A carriage of about 10 kg travels 510 mm along this upright beam, pushed by a ball screw with up to 160 N. Take the beam's middle at the screw's height as datum. Two size 15 rails, 680 long with M4 holes every 60, lie at z ±85. The screw's supports, 60 high, have M6 holes at z ±23 and x = -321, -308 and 304. Rails and supports share one plane, 12 in front of two posts, 30 wide, at x ±230; pins in the posts carry the lower edge at z = -116. Sensors of 8 mm look through at x = 0 and ±255, z = 18. A belt 9 wide on 32 mm pulleys passes at x = -351, and a key must reach four screws at x = -255 ±55, z ±50. The posts' M6 screws come from behind at z = -105, 45 and 100. M4 screws hold the belt's motor plate behind the beam at x = -332, z ±40, with their heads sunk in its front; a belt guard on the front at x = -351, z ±41; buffers at x ±346.5, z = -85; and tie saddles on the back at x = -25, 80 and 185, z = -65, and at x = 175, z = 50. Pins in the plate above reach down to z = 125, and lie against the beam's back at x ±300 and its right end at x = 370. Room ends at z = 133. 40 a year.

Rails and screw must run parallel or the carriage binds, so one plate carries them all: 6061, 740 x 248 x 15. Lower edge, seats and holes are milled in one holding, which makes the rails parallel to the edge that rests on the posts' pins.

Three seats, 3 deep, run the full length. The lower rail and both supports lie against their seats' lower edges and need no setting. The upper seat is 17 wide for a 15 rail, so its edges stay 1 clear of that rail. The rail's 4.5 holes let it move 0.25 either way on its M4 screws, and it is set parallel to the lower.

Under the seats 12 remain, tapped right through. An M4 x 20 grips 9.7 of rail and has 10.3 in the thread. The posts' M6 screws lie clear of the seats, in the full 15.

A window of 18 x 42 passes the belt and leaves 10 to the beam's end. Holes of 14 let the key through, and of 8.5 the sensors.

The model, in OpenSCAD:

```openscad
// Traverse beam.

$fn = 96;
eps = 0.01;

function row(count, pitch, middle = 0) =
    [for (k = [0 : count - 1]) middle + (k - (count - 1) / 2) * pitch];

M4_CLEARANCE = 4.5;
M4_COUNTERBORE = 8;

STATION_PITCH = 255;
STATION_XS = row(3, STATION_PITCH);
PLATE = 12;  // what remains under the seats

// Profile rail
RAIL_W = 15;
RAIL_PITCH = 60;
function rail_holes(length) = row(floor((length - 10) / RAIL_PITCH) + 1, RAIL_PITCH);

JOURNAL_L = 36;
SUPPORT_W = 60;
SUPPORT_HOLES = row(2, 46);
BK_ROWS = [8, 21];
BF_BEARING_W = 8;
BELT_W = 9;  // HTD 3M
PULLEY_HUB = 7.5;
PULLEY_FLANGE = 1.2;
PULLEY_FACE = 10.3;
BUFFER_D = 12;
SENSOR_D = 8;

BEAM_Z = 505;  // the middle of its seats, level with the traverse screw
BEAM_L = 740;
BEAM_BELOW = 116;
BEAM_ABOVE = 132;
BEAM_T = 15;

// The points are [x, z], with z at its height in the machine.
BEAM_BOLTS = [for (x = [-230, 230], z = [400, 550, 605]) [x, z]];
SENSOR_HOLE = SENSOR_D + 0.5;
TRAVERSE_THREAD_L = 600;
TRAVERSE_RAIL_L = 680;
TRAVERSE_RAIL_ZS = row(2, 170, BEAM_Z);
BEAM_SEATS = [  // lower edge, width
    [TRAVERSE_RAIL_ZS[0] - RAIL_W / 2, RAIL_W + 2],
    [BEAM_Z - SUPPORT_W / 2, SUPPORT_W + 2],
    [TRAVERSE_RAIL_ZS[1] - RAIL_W / 2 - 1, RAIL_W + 2]
];
TRAVERSE_SCREW_X = -TRAVERSE_THREAD_L / 2;
TRAVERSE_TAIL_X = TRAVERSE_SCREW_X + TRAVERSE_THREAD_L + BF_BEARING_W / 2;
PULLEY_X = TRAVERSE_SCREW_X - (JOURNAL_L + 1);
BELT_X = PULLEY_X - (PULLEY_HUB + PULLEY_FLANGE + PULLEY_FACE / 2);
DRIVE_PLATE_T = 8;
TRAVERSE_MOTOR_X = PULLEY_X + 1 + DRIVE_PLATE_T;
DRIVE_PLATE_X = TRAVERSE_MOTOR_X - DRIVE_PLATE_T / 2;
TRAVERSE_RAIL_BOLTS = [for (z = TRAVERSE_RAIL_ZS, x = rail_holes(TRAVERSE_RAIL_L)) [x, z]];
TRAVERSE_BUFFER_BOLTS = [for (x = row(2, TRAVERSE_RAIL_L + BUFFER_D + 1)) [x, TRAVERSE_RAIL_ZS[0]]];
TRAVERSE_SUPPORT_BOLTS = [
    for (z = SUPPORT_HOLES,
         x = [TRAVERSE_SCREW_X - BK_ROWS[0], TRAVERSE_SCREW_X - BK_ROWS[1], TRAVERSE_TAIL_X])
        [x, BEAM_Z + z]
];
DRIVE_PLATE_BOLTS = [for (z = row(2, 80, BEAM_Z)) [DRIVE_PLATE_X, z]];
DRIVE_PLATE_SINK = 4.5;  // depth of the counterbore
BELT_GUARD_HOLES = row(2, 82);
BELT_GUARD_L = 46;
BELT_GUARD_BOLTS = [for (z = BELT_GUARD_HOLES) [TRAVERSE_MOTOR_X - BELT_GUARD_L / 2, BEAM_Z + z]];
// the belt, and the key for the column's screws, pass through the beam
BELT_WINDOW = [BELT_W + 9, 42];
BELT_WINDOW_R = 5.5;
KEY_HOLE = 14;
FLAG_RISE = 18;
TRAVERSE_SENSORS = [for (x = STATION_XS) [x, BEAM_Z + FLAG_RISE]];
PARKED = STATION_XS[0];
COLUMN_BOLTS = [for (x = row(2, 110), z = row(2, 100, BEAM_Z)) [x, z]];
CROSSING_Z = 440;
BEAM_TIES = [for (x = [185, 80, -25]) [x, CROSSING_Z]];
EARTH_RISER_TIES = [[175, 555]];


module at(points)
    for (p = points)
        translate([p[0], p[1] - BEAM_Z])
            children();

module bore(points, d)
    at(points) circle(d = d);

module profile()
    difference() {
        translate([-BEAM_L / 2, -BEAM_BELOW])
            square([BEAM_L, BEAM_BELOW + BEAM_ABOVE]);
        translate([BELT_X, 0])
            offset(r = BELT_WINDOW_R)
                square([BELT_WINDOW[0] - 2 * BELT_WINDOW_R, BELT_WINDOW[1] - 2 * BELT_WINDOW_R], center = true);
        translate([PARKED, 0])
            bore(COLUMN_BOLTS, KEY_HOLE);
        bore(TRAVERSE_SENSORS, SENSOR_HOLE);
        bore(DRIVE_PLATE_BOLTS, M4_CLEARANCE);

        // tapped holes
        bore(BEAM_BOLTS, 6);
        bore(TRAVERSE_RAIL_BOLTS, 4);
        bore(TRAVERSE_BUFFER_BOLTS, 4);
        bore(TRAVERSE_SUPPORT_BOLTS, 6);
        bore(BELT_GUARD_BOLTS, 4);

        // tie saddles
        bore(BEAM_TIES, 4);
        bore(EARTH_RISER_TIES, 4);
    }

// Drawn from the back face up to the front, then stood upright
module beam()
    translate([0, PLATE, 0])
        rotate([90, 0, 0])
            difference() {
                linear_extrude(BEAM_T) profile();
                for (seat = BEAM_SEATS)
                    translate([-BEAM_L / 2 - eps, seat[0] - BEAM_Z, PLATE])
                        cube([BEAM_L + 2 * eps, seat[1], BEAM_T - PLATE + eps]);
                at(DRIVE_PLATE_BOLTS)
                    translate([0, 0, BEAM_T - DRIVE_PLATE_SINK])
                        cylinder(d = M4_COUNTERBORE, h = DRIVE_PLATE_SINK + eps);
            }

beam();
```
